Wanted: the ring that squeezes a scooter handlebar's outer tube on to its sliding stem. Origin on the tube's axis at its mouth; front is the clamping side.

- **Tube:** 28.6 mm outside, 24.3 inside, slit in front. Behind: notch 6 mm wide and 19 deep, M4 thread 24.5 mm down.
- **Sleeve:** nylon, fills the tube's mouth round the stem; split behind, 7.7 mm wide.
- **Stem:** 20 mm; groove behind, 6 mm wide, floor 7.4 mm from the axis. Keep it from turning (15 N m, clamp open) and stop the groove's round top end at the mouth (980 N).
- **Screw:** M4 × 10, 8 mm head; tip 8 mm from the axis.
- **Clamp bolt:** M6, crosswise, 24 mm in front of the axis, 9.5 mm down. It pulls 1,400 N and draws the ring shut by 2.6 to 3.4 mm.
- **Bolt's bearing pads:** 17 mm wide, on faces 9.7 mm to each side. Their backs, 4.6 mm behind the bolt's axis, can be rounded.
- **Lever:** rests on your left, 20.3 mm out. Its cam reaches 11 mm round a pivot on the bolt's line, 22.2 mm out.

Outdoors; 200,000 a year.

Glass-filled PA6 lets ring, lugs, tab and screw ear be one moulding, parted at mid height with side cores. The ring is 19 mm high, the depth of the notch, and 6 mm thick in the middle.

The lugs stand about 4.4 mm apart at the bolt, so 3.4 mm of closing still leaves a gap. A flared yoke and a 4 mm fillet carry each lug's pull into the ring. The peaks there are estimated at 80 to 95 MPa, against about 110 MPa for damp material, so creep must be tested.

The tab is 5.7 mm wide and runs the full height. A 15 N m twist puts 1,740 N on it, 3.5 mm from the tube's support: about 70 MPa. As a stop it bears 980 N / 11.4 mm² = 86 MPa. Both need tests.

An ear below the ring seats the screw 18 mm from the axis. Slots under the lugs and two holes behind the tab thin the thick places. The bore is drafted 0.7° each way, so it grips first at mid height.

CAD program (FreeCAD, mm):

```python
"""Collar. Split ring with two lugs; z = 0 is its mid height, where the bolt lies."""

import FreeCAD as App
import Part
from FreeCAD import Vector
from math import radians, tan

DRAFT = 1
PLAY = 0.2  # on diameter, wherever a moulding slides or turns
TUBE_D = 28.575
TUBE_R = TUBE_D / 2
STEM_D = 20
GROOVE_W = 6
GROOVE_DEPTH = 2.6
TAB_W, TAB_CLEAR = GROOVE_W - 0.3, 0.3  # the collar's tab lies in a notch of the tube as wide as the groove
SCREW_D = 4
SCREW_L = 10
SCREW_HEAD_D = 8
SCREW_DROP = 24.5
GROOVE_Y = STEM_D / 2 - GROOVE_DEPTH
COLLAR_D, COLLAR_H, COLLAR_LAND = 40.6, 19, 2
LUG_D, LUG_X, BOLT_Y = 17.5, 9.7, -24
LUG_GAP, GAP_FLARE = 3.6, 2.5  # at the ring, and degrees a side by which it opens toward the lugs' tips
YOKE_Y, YOKE_FLARE = -22.2, 30  # the yoke carries the lugs' pull into the ring, and flares just clear of the cam
SEAT_FLAT = 2.3
SEAT_FILLET = 4
BORE_DRAFT, LUG_CORE, LUG_CORE_AT, LUG_CORE_TURN = 0.7, (6, 2.6), (6.8, -16.5), 55
TAB_CORE_D, TAB_CORE_Z = 2.2, (3, -4)
EAR_W, EAR_SPOT, SCREW_CLEAR = 12, 0.6, 0.6  # the screw's ear under the collar's back; its tip clears the groove's floor
SCREW_SEAT = GROOVE_Y + SCREW_CLEAR + SCREW_L
BOLT_HOLE_D = 6.4
WASHER_D = 17

ORIGIN = Vector(0, 0, 0)
X, Y, Z = Vector(1, 0, 0), Vector(0, 1, 0), Vector(0, 0, 1)


def polygon_face(points):
    return Part.Face(Part.makePolygon(points + points[:1]))


def arc_face(start, middle, end, *corners):
    """Bounded by an arc through three points, then by straight lines past the corners."""
    arc = Part.Arc(start, middle, end).toShape()
    return Part.Face(Part.Wire([arc, Part.makePolygon([end, *corners, start])]))


def slot(length, width):
    """A slot's outline, centred, with its length along y."""
    r, c = width / 2, (length - width) / 2
    return Part.Wire([
        Part.LineSegment(Vector(r, -c, 0), Vector(r, c, 0)).toShape(),
        Part.Arc(Vector(r, c, 0), Vector(0, c + r, 0), Vector(-r, c, 0)).toShape(),
        Part.LineSegment(Vector(-r, c, 0), Vector(-r, -c, 0)).toShape(),
        Part.Arc(Vector(-r, -c, 0), Vector(0, -c - r, 0), Vector(r, -c, 0)).toShape(),
    ])


def drafted_prism(points, height, draft):
    """Rises and falls by height from a convex outline at z = 0, and narrows both ways if draft is positive."""
    middle = [Vector(x, y, 0) for x, y in points]
    inset = height * tan(radians(draft))
    end = []
    for before, point, after in zip(middle[-1:] + middle[:-1], middle, middle[1:] + middle[:1]):
        u, v = (point - before).normalize(), (after - point).normalize()
        end.append(point + (v - u) * (inset / u.cross(v).Length))
    bottom = [p + Vector(0, 0, -height) for p in end]
    top = [p + Vector(0, 0, height) for p in end]
    faces = [polygon_face(bottom), polygon_face(top)]
    for low, high in ((bottom, middle), (middle, top)):
        for i in range(len(low)):
            faces.append(polygon_face([low[i - 1], low[i], high[i], high[i - 1]]))
    return Part.makeSolid(Part.Shell(faces))


def lug_seat(side):
    """The room for a bearing pad beside a lug; its rounded shoulder keeps the pad from turning."""
    shoulder = BOLT_Y + SEAT_FLAT + SEAT_FILLET
    near, far = side * LUG_X, side * (LUG_X + COLLAR_D)
    spread = COLLAR_D * tan(radians(DRAFT))
    bottom = -COLLAR_H / 2 - 1
    seat = polygon_face([
        Vector(near, shoulder, bottom),
        Vector(far, shoulder + spread, bottom),
        Vector(far, shoulder - WASHER_D - spread, bottom),
        Vector(near, shoulder - WASHER_D, bottom),
    ]).extrude(Vector(0, 0, COLLAR_H + 2))
    corner = Vector(near, shoulder, 0)
    edge = min(seat.Edges, key=lambda e: (e.CenterOfMass - corner).Length)
    return seat.makeFillet(SEAT_FILLET, [edge])


def collar_ear():
    """Hangs from the collar's back and takes the screw."""
    drop = SCREW_DROP - COLLAR_H / 2
    back, lean = SCREW_SEAT + EAR_SPOT, tan(radians(DRAFT))
    side_view = polygon_face([
        Vector(-EAR_W, 0, -SCREW_DROP),
        Vector(-EAR_W, back - (SCREW_DROP - drop) * lean, -SCREW_DROP),
        Vector(-EAR_W, back + drop * lean, 0),
        Vector(-EAR_W, 0, 0),
    ]).extrude(Vector(2 * EAR_W, 0, 0))
    front_view = arc_face(
        Vector(-EAR_W / 2, 0, -drop),
        Vector(0, 0, -drop - EAR_W / 2),
        Vector(EAR_W / 2, 0, -drop),
        Vector(EAR_W / 2 + 0.3, 0, 0),
        Vector(-EAR_W / 2 - 0.3, 0, 0),
    ).extrude(Vector(0, COLLAR_D, 0))
    return front_view.common(side_view)


def collar_tab():
    """Runs in the stem's groove, over the collar's whole height."""
    tip, half = GROOVE_Y + TAB_CLEAR, COLLAR_H / 2
    drafted = tip + half * tan(radians(DRAFT))
    side_view = polygon_face([
        Vector(-TAB_W, tip, 0),
        Vector(-TAB_W, drafted, -half),
        Vector(-TAB_W, TUBE_R + 1, -half),
        Vector(-TAB_W, TUBE_R + 1, half),
        Vector(-TAB_W, drafted, half),
    ]).extrude(Vector(2 * TAB_W, 0, 0))
    outline = slot(COLLAR_H - 0.05, TAB_W).rotated(ORIGIN, X, 90)
    return side_view.common(Part.Face(outline).extrude(Vector(0, COLLAR_D, 0)))


half = COLLAR_H / 2
near, far = (LUG_GAP / 2 + k * TUBE_R * tan(radians(GAP_FLARE)) for k in (-1, 2))
gap = drafted_prism([(near, 0), (-near, 0), (-far, -3 * TUBE_R), (far, -3 * TUBE_R)], half, -DRAFT)
lugs = arc_face(
    Vector(-LUG_X, BOLT_Y, LUG_D / 2),
    Vector(-LUG_X, BOLT_Y - LUG_D / 2, 0),
    Vector(-LUG_X, BOLT_Y, -LUG_D / 2),
    Vector(-LUG_X, -TUBE_R / 2, 0.3 - half),
    Vector(-LUG_X, -TUBE_R / 2, half - 0.3),
).extrude(Vector(2 * LUG_X, 0, 0)).cut(gap)
outer = [e for e in lugs.Edges if e.CenterOfMass.y < -TUBE_R and abs(e.CenterOfMass.x) > LUG_X - 0.1]
lugs = lugs.makeFillet(1, outer)
inner = [
    e for e in lugs.Edges
    if e.CenterOfMass.y < -TUBE_R and abs(e.CenterOfMass.x) < LUG_GAP and abs(e.CenterOfMass.z) > 1
]
lugs = lugs.makeFillet(1, inner)

collar = arc_face(
    Vector(TUBE_R + COLLAR_LAND, 0, -half),
    Vector(COLLAR_D / 2, 0, 0),
    Vector(TUBE_R + COLLAR_LAND, 0, half),
    Vector(0, 0, half),
    Vector(0, 0, -half),
).revolve(ORIGIN, Z, 360)
foot = YOKE_Y + (TUBE_R - LUG_X) / tan(radians(YOKE_FLARE))
yoke = drafted_prism(
    [(LUG_X, YOKE_Y), (TUBE_R, foot), (TUBE_R, 0), (-TUBE_R, 0), (-TUBE_R, foot), (-LUG_X, YOKE_Y)],
    half - 0.1,
    DRAFT,
)
collar = collar.fuse(yoke).fuse(collar_ear()).cut(gap).fuse(lugs).removeSplitter()

bore_end = TUBE_R + SCREW_DROP * tan(radians(BORE_DRAFT))
bore = polygon_face([
    Vector(0, 0, -SCREW_DROP),
    Vector(bore_end, 0, -SCREW_DROP),
    Vector(TUBE_R, 0, 0),
    Vector(bore_end, 0, SCREW_DROP),
    Vector(0, 0, SCREW_DROP),
]).revolve(ORIGIN, Z, 360)
collar = collar.cut(bore)
# the lugs' roots are cored from below
core_length, core_width = LUG_CORE
core_depth = COLLAR_H - 3.5
narrowing = 2 * core_depth * tan(radians(DRAFT))
core_end = slot(core_length - narrowing, core_width - narrowing).translated(Vector(0, 0, core_depth))
lug_core = Part.makeLoft([slot(core_length, core_width), core_end], True, True)
core_x, core_y = LUG_CORE_AT
for side in (1, -1):
    turned = lug_core.rotated(ORIGIN, Z, side * (LUG_CORE_TURN - 90))
    collar = collar.cut(turned.translated(Vector(side * core_x, core_y, -half)))
collar = collar.fuse(collar_tab())

bolt_hole = Part.makeCylinder(BOLT_HOLE_D / 2, COLLAR_D, Vector(-COLLAR_D / 2, BOLT_Y, 0), X)
collar = collar.cut(bolt_hole).cut(lug_seat(1)).cut(lug_seat(-1))

screw_seat = Vector(0, SCREW_SEAT, half - SCREW_DROP)
collar = collar.cut(Part.makeCylinder(SCREW_HEAD_D / 2 + PLAY, SCREW_L, screw_seat, Y))
collar = collar.cut(Part.makeCylinder(SCREW_D / 2 + PLAY, SCREW_L, screw_seat, Vector(0, -1, 0)))

# the tab's root is cored from behind
for z in TAB_CORE_Z:
    collar = collar.cut(Part.makeCylinder(TAB_CORE_D / 2, TUBE_R, Vector(0, TUBE_R, z), Y))

result = collar.removeSplitter()
Part.show(result)
```
